A lunch carrier stacks three food bowls, and this one goes between two others, covering the dish below with its floor. Take the top of the rim below as zero. That rim is a 2 mm roll centred on a circle 111 mm across, round a mouth of 109 mm. The bowl above has a base 108.5 mm across that goes 5 mm into this bowl's mouth, and a ledge that must land at 47 mm, also on a 111 mm circle. Carrying straps pass 60.8 mm from the axis on two sides. The stack is clamped with up to 140 N. It must hold at least 0.35 litre of food at 100 °C, survive daily dishwashing, and be made 100,000 times a year.

The rim below has to centre this bowl and also carry it, so I give the two jobs to two surfaces. A base 108.5 mm across enters the mouth by 5 mm with 0.25 mm a side. Above it a bead with a flat underside comes down on top of the roll. The bead reaches a radius of 56.75 mm, 4 mm clear of the straps.

The material is 304 stainless sheet, 0.5 mm, for the food and the dishwasher. The cup is drawn, and a second draw sizes the stepped base. The bead is rolled and the rim curled afterwards, as neither could leave a drawing die.

The wall is 110 mm outside, so the mouth is 109 mm and takes the next base with the same clearance. The height is 52 mm: 47 above the rim and 5 inside it. Up to the next floor it holds 93.3 cm² x 4.65 cm = 0.43 litre.

CAD program (FreeCAD, mm):

```python
"""Middle bowl, upright. Z = 0 is the underside of its floor, 5 mm below the top of the rim that carries it."""

from math import cos, radians, sin, sqrt
import FreeCAD as App
import Part
from FreeCAD import Vector

SHELL_T = 0.5
BOWL_R = 55
FLOOR_CORNER = 3
TIER = 47
BEAD_R = 1.25
BEAD_OUT = 1.75
BEAD_BLEND = 1
RIM_CURL = 1
RIM_ANGLE = 297  # the curl is closed down onto the wall
STEP_H = 5  # an upper bowl's base enters the mouth below
FIT = 0.25  # a side, base in mouth
STEP_R = BOWL_R - SHELL_T - FIT
MIDDLE_H = STEP_H + TIER


def polar(x, y, radius, angle):
    """The point at a radius and angle from a centre."""
    return Vector(x + radius * cos(radians(angle)), 0, y + radius * sin(radians(angle)))


height = MIDDLE_H

peak = BEAD_OUT + BEAD_R * sqrt(2)

# bends of the outer face, from the floor to the rim: centre x, y, radius, start and end angle
bends = [
    (STEP_R - FLOOR_CORNER, FLOOR_CORNER, FLOOR_CORNER, -90, 0),
    (STEP_R + BEAD_BLEND, STEP_H - BEAD_BLEND, BEAD_BLEND, 180, 90),
    (BOWL_R + BEAD_OUT - BEAD_R, STEP_H + BEAD_R, BEAD_R, -90, 45),
    (BOWL_R + BEAD_BLEND, STEP_H + peak + BEAD_BLEND * (sqrt(2) - 1), BEAD_BLEND, 225, 180),
    (BOWL_R + RIM_CURL - SHELL_T, height - RIM_CURL, RIM_CURL - SHELL_T, 180, 180 - RIM_ANGLE),
]

# the same bends on the inner face, from the rim back to the floor
inner_bends = [
    (x, y, r - SHELL_T if end > start else r + SHELL_T, end, start)
    for x, y, r, start, end in reversed(bends)
]

section = []
point = Vector(0, 0, 0)
for x, y, r, start, end in bends + inner_bends:
    arc_start = polar(x, y, r, start)
    arc_end = polar(x, y, r, end)
    section.append(Part.LineSegment(point, arc_start).toShape())
    section.append(Part.Arc(arc_start, polar(x, y, r, (start + end) / 2), arc_end).toShape())
    point = arc_end

section.append(Part.LineSegment(point, Vector(0, 0, SHELL_T)).toShape())
section.append(Part.LineSegment(Vector(0, 0, SHELL_T), Vector(0, 0, 0)).toShape())

result = Part.Face(Part.Wire(section)).revolve(Vector(0, 0, 0), Vector(0, 0, 1), 360)
Part.show(result)
```
